Required: a connecting link between a rotating crank and a sliding contact carrier in a 690 V switch, 160,000 a year.

All sizes start from the crank pin's axis and the middle plane of the mechanism.

- Crank: arm 5 mm thick, centred on the plane, with a rounded end of 4.75 mm radius about the pin. It widens evenly from 9.5 mm at the pin to 14 mm at the hub's centre. Its hub, 14.8 mm in diameter, is centred 12.5 mm from the pin.
- Carrier: its pin is 15.5 mm away. Two legs with 12.6 mm between them stand on either side of the link, and the carrier's body begins 4.7 mm beyond the pin.
- Both pins are 4 mm steel and pass through the link.

The link turns about 125° relative to the crank: from 18° to one side of the arm's outward line, at ON, to 107.4° on the other, at OFF. In service it pushes against some 55 N of contact springs. If a contact welds and the handle is forced, it is pulled with 2.3 kN.

A pull of 2.3 kN would bend a pin held on one side only. The link is therefore a fork: two sides straddle the crank's arm, and both lie between the carrier's legs. Each pin is then in double shear.

The sides are about 3.4 mm thick and 5.4 mm apart, which leaves 0.2 mm beside the 5 mm arm. Overall the link is 12.2 mm, with 0.2 mm to each leg.

The eyes, and the sides between them, are 8.6 mm across. With the link folded to 107.4° this leaves 12.5 × sin 107.4° - 7.4 - 4.3 = 0.2 mm to the hub, so they cannot grow. Less the 4.12 mm holes, both sides give about 30 mm², and 2300 / 30 = 77 MPa. That is the mean: beside a loaded pin the stress peaks at about 2.5 times that, or 190 MPa. PBT-GF30 V0 breaks at about 130 MPa: eyes made of it could crack from about 1.6 kN, and the handle could then reach OFF over a welded contact. The link is therefore moulded in flame-retardant polyarylamide with 50% glass, which breaks at a little over 200 MPa. It insulates, and it is V0, since the link works beside the arc. The gate is in the web, so that the melt joins at the tips of the eyes and not beside the pins, where the stress peaks. These joints are weaker than the plastic itself, and 200 MPa is close to the 190 MPa, so moulded links must first hold 2.3 kN in a pull test.

A 3 mm web joins the sides. It starts 8.25 mm from the crank pin, clear of the arm as it swings. The link is injection-moulded, and a slide forms both pin holes in line.

CAD program (CadQuery, mm):

```python
"""Link. Two sides and a web: it straddles the crank's arm and lies between the carrier's legs, so each pin is in double shear.
Moulded in flame-retardant polyarylamide with 50% glass, V0, for the pull on its eyes."""

import math

import cadquery as cq

DRAFT = 1
LINK_L = 15.5
PIN_HOLE = 4.12
LINK_W = 8.6
LINK_T = 12.2
CRANK_T = 5


def outline(inset=0):
    """The two sides and the web between them, drawn in by the inset."""
    x0, x1 = -LINK_W + inset, LINK_L + LINK_W - inset
    y0, y1 = CRANK_T / 2 + 0.2 + inset, LINK_T / 2 - inset
    web0, web1 = LINK_L / 2 + 0.5 + inset, LINK_L / 2 + 3.5 - inset
    return [
        (x0, -y1), (x1, -y1), (x1, -y0), (web1, -y0),
        (web1, y0), (x1, y0), (x1, y1), (x0, y1),
        (x0, y0), (web0, y0), (web0, -y0), (x0, -y0),
    ]


def link_eyes():
    return (
        cq.Workplane("XZ")
        .pushPoints([(0, 0), (LINK_L, 0)])
        .circle(PIN_HOLE / 2)
        .extrude(LINK_T, both=True)
    )


height = LINK_W / 2 + 1
upper = cq.Workplane("XY").polyline(outline()).close().extrude(height, taper=DRAFT)
lower = (
    cq.Workplane("XY")
    .polyline(outline())
    .close()
    .workplane(offset=-height)
    .polyline(outline(height * math.tan(math.radians(DRAFT))))
    .close()
    .loft(ruled=True)
)
side = (
    cq.Workplane("XZ")
    .center(LINK_L / 2, 0)
    .slot2D(LINK_L + LINK_W, LINK_W)
    .extrude(LINK_T, both=True)
)

result = upper.union(lower).intersect(side).cut(link_eyes())
```
